A camera head turns on top of a robot's mast. This piece joins the mast to the plate that carries the turning axis, and houses the servo.

- Below: 60 mm square tube with a 3 mm wall. Each of its four faces has a 5.5 mm hole in the middle, 12.5 mm under the tube's end.
- Above: an 84 mm square plate with 10 mm corners. Four M4 screws at ±33 mm come down through it, and its 77.9 mm spigot reaches 5 mm into this piece.
- The servo hangs from the plate: flange 76 mm, case 62 mm, reaching 59 mm below the plate's underside. A plug on its back, 9 to 17 mm off the axis, reaches 67 mm.
- Three leads come up through the mast.
- Load: 90 N sideways from jolts, 200 mm above the tube's end.
- Rain; 20 a year.

The servo's room and the mast's plug belong in one piece, because a joint between them would need screws where the servo leaves no space. I mill it from 6061 block and anodise it black.

The outside matches the plate at 84 mm square. A 78 mm bore, 60 mm deep, takes spigot, flange and case. Its wall is 3 mm in the middle of each side, and the M4 threads sit in the thick corners. An 8 mm floor remains. The 8 mm chamfer round the bottom ends level with it, but slants in under the bore's lower edge. There, in the middle of each side, the metal is thinnest: 2.1 mm. The jolt puts only about 0.3 MPa on the walls, so that is enough.

A dry joint with the plate lets rain creep in, and the spigot's gap leads it down to the servo. So I have the plate bedded on flange sealant when it is screwed on. The sealant covers the whole rim, round the M4 holes too, because rain also comes down past the screws. Whoever takes the plate off to reach the servo cleans both faces and beds it afresh.

The plug is 53.5 mm square and 25 mm long, with 0.25 mm of play a side. A 38 mm hole through it passes the leads and the servo's plug, and leaves 7.75 mm for the M5 threads. The jolt gives 18 N m. Over the tube's 60 mm, that is 300 N on one screw.

The part in CadQuery (millimetres):

```python
"""Pan housing. Its origin is on top of the mast, into which its plug reaches."""

import cadquery as cq

SIDES = (1, -1)
PITCH = {3: 0.5, 4: 0.7, 5: 0.8, 6: 1, 8: 1.25, 10: 1.5}
MAST, MAST_WALL, MAST_CORNER, MAST_TOP = 60, 3, 4, 920
PAN_BLOCK = 84
PAN_CORNER = 10
BAND_Z = 988
PLUG_LENGTH = 25
PAN_SCREWS = [(x * 33, y * 33) for x in SIDES for y in SIDES]
PAN_ROOM = 78
PLUG = MAST - 2 * MAST_WALL - 0.5
PAN_CHAMFER = 8
SERVO_DEPTH = 60
CABLE_WAY = 38
PAN_THREAD = 10


def tap_drill(d):
    return round(d - PITCH[d] + 0.01, 1)


def tapped(d, depth):
    """A blind thread, drilled three pitches deeper."""
    drill = tap_drill(d)
    end = depth + 3 * PITCH[d]
    return (
        cq.Workplane("XZ")
        .polyline([
            (0, 0),
            (d / 2, 0),
            (d / 2, -depth),
            (drill / 2, -depth),
            (drill / 2, -end),
            (0, -end - 0.3 * drill),
        ])
        .close()
        .revolve(360, (0, 0), (0, 1))
    )


top = BAND_Z - MAST_TOP

# The plate is bedded on the top face with flange sealant, which isn't drawn
block = (
    cq.Workplane("XY")
    .rect(PAN_BLOCK, PAN_BLOCK)
    .extrude(top)
    .edges("|Z")
    .fillet(PAN_CORNER)
    .faces("<Z")
    .edges()
    .chamfer(PAN_CHAMFER)
)
plug = (
    cq.Workplane("XY")
    .rect(PLUG, PLUG)
    .extrude(-PLUG_LENGTH)
    .edges("|Z")
    .fillet(MAST_CORNER)
    .faces("<Z")
    .edges()
    .chamfer(1)
)
part = block.union(plug)

part = part.cut(
    cq.Workplane("XY", origin=(0, 0, top - SERVO_DEPTH)).circle(PAN_ROOM / 2).extrude(SERVO_DEPTH)
)
part = part.cut(
    cq.Workplane("XY", origin=(0, 0, -PLUG_LENGTH)).circle(CABLE_WAY / 2).extrude(PLUG_LENGTH + top)
)

for x, y in PAN_SCREWS:
    part = part.cut(tapped(4, PAN_THREAD).translate((x, y, top)))

for plane in ("YZ", "XZ"):
    part = part.cut(
        cq.Workplane(plane, origin=(0, 0, -PLUG_LENGTH / 2)).circle(5 / 2).extrude(PLUG / 2, both=True)
    )

result = part
```
